One digit of the day on an office date stamp is printed by this part, an endless loop that a finger wheel pulls round. A stamp has two of them, so 120,000 are needed a year.

Datum: the wheel's axis, z toward the print.

- Wheel: drum of 4.4 mm radius, with a flange at one end and six equal flutes. The two day wheels stand drum to drum, and their bands run side by side in the 6.3 mm between the flanges. Each flute is an arc of 0.9 mm radius centred 4.65 mm from the axis.
- Bridge: a fixed bar, 4.5 mm wide with rounded edges, its top at z = 19.4. A lengthwise groove in it, 0.5 mm deep and 2 mm in radius, is there to line up the chosen digit.
- Printing face: z = 21.4, flat and level with the text beside it.
- Ten digits at least, 3.5 mm high or more.
- The loop must stay taut, follow the wheel without slip, and turn round the bridge by finger force.
- A cover surrounds it, 7 mm from the axis at the nearest.
- Contact with water-based ink; 100 N of hand force is shared with an 85 x 55 mm text plate.

The digit has to print flat, yet the loop must turn sharply at bridge and wheel. So the band is stiff where it prints and thin where it bends: twelve flat pads, 4 mm high and 1.5 mm thick, on a rubber web of 0.5 mm. Only the short webs between the pads flex. Twelve places leave room for ten digits and two spares; the type itself is still to be added.

The material is NBR, compression moulded, with slides for the pads. The band is moulded in the shape in which it lies: one pad on the bridge, four down each side and three round the drum, at a pitch of 4.95 mm. The webs then keep some of their moulded angles, which costs a little effort in turning.

A bump behind each pad, 0.5 mm high and 0.8 mm in radius, does two jobs. It engages the wheel's flutes, and it settles in the bridge's groove to line up the digit. The loop is a little small for the drum and so lies taut. At 2.9 mm wide each, the two bands share 0.5 mm of side play.

The model, in FreeCAD:

```python
"""Day band. The loop's (y, z) are drawn as x and y: the print is toward +y, and the wheel's axis lies at y = -12.4. The width runs along z."""

from math import atan2, degrees, hypot, radians, sin, sqrt

import FreeCAD as App
import Part
from FreeCAD import Vector

PLAY = 0.2
FACE = 9
WHEEL_Z = -12.4
DRUMS = {"day": 3.1, "month": 7.4, "year": 8.2}
BAND_T = 0.5
TYPE_T = 1.5
TYPE_H = 4
BRIDGE_Z = FACE - BAND_T - TYPE_T
PITCH = (BRIDGE_Z + BAND_T / 2 - WHEEL_Z) / sqrt(4**2 - 0.5**2)  # one type on the bridge, four down each side, three round the drum
BUMP_R = 0.8
BUMP_H = 0.5


def band_loop():
    """The middle of a band's webs (y, z). It is smaller than the drum, and so lies taut."""
    right = [(PITCH / 2, WHEEL_Z - PITCH * sin(radians(60))), (PITCH, WHEEL_Z), (PITCH / 2, BRIDGE_Z + BAND_T / 2)]
    return [*right, *((-y, z) for y, z in right[::-1])]


def type_places(loop):
    """The middle of each type on the loop, with x along the web and y inward."""
    places = []
    for (y0, z0), (y1, z1) in zip(loop, loop[1:] + loop[:1]):
        dy, dz = y1 - y0, z1 - z0
        count = round(hypot(dy, dz) / PITCH)
        turn = App.Rotation(Vector(0, 0, 1), degrees(atan2(dz, dy)))
        for k in range(count):
            at = (k + 0.5) / count
            places.append(App.Placement(Vector(y0 + at * dy, z0 + at * dz, 0), turn))
    return places


kind = "day"
width = DRUMS[kind] - PLAY

loop = band_loop()  # moulded as it lies, not as a round ring on cloth
middle = Part.Face(Part.makePolygon([Vector(y, z, 0) for y, z in loop + loop[:1]]))
band = middle.makeOffset2D(BAND_T / 2).extrude(Vector(0, 0, width))
band = band.cut(middle.makeOffset2D(-BAND_T / 2).extrude(Vector(0, 0, width)))

type_depth = BAND_T / 2 + TYPE_T
block = Part.makeBox(TYPE_H, type_depth, width, Vector(-TYPE_H / 2, -type_depth, 0))
bump = Part.makeCylinder(BUMP_R, width, Vector(0, BUMP_H + BAND_T / 2 - BUMP_R, 0))
letter = block.fuse(bump)

letters = []
for place in type_places(loop):
    placed = letter.copy()
    placed.Placement = place
    letters.append(placed)

result = band.multiFuse(letters).removeSplitter()
Part.show(result)
```
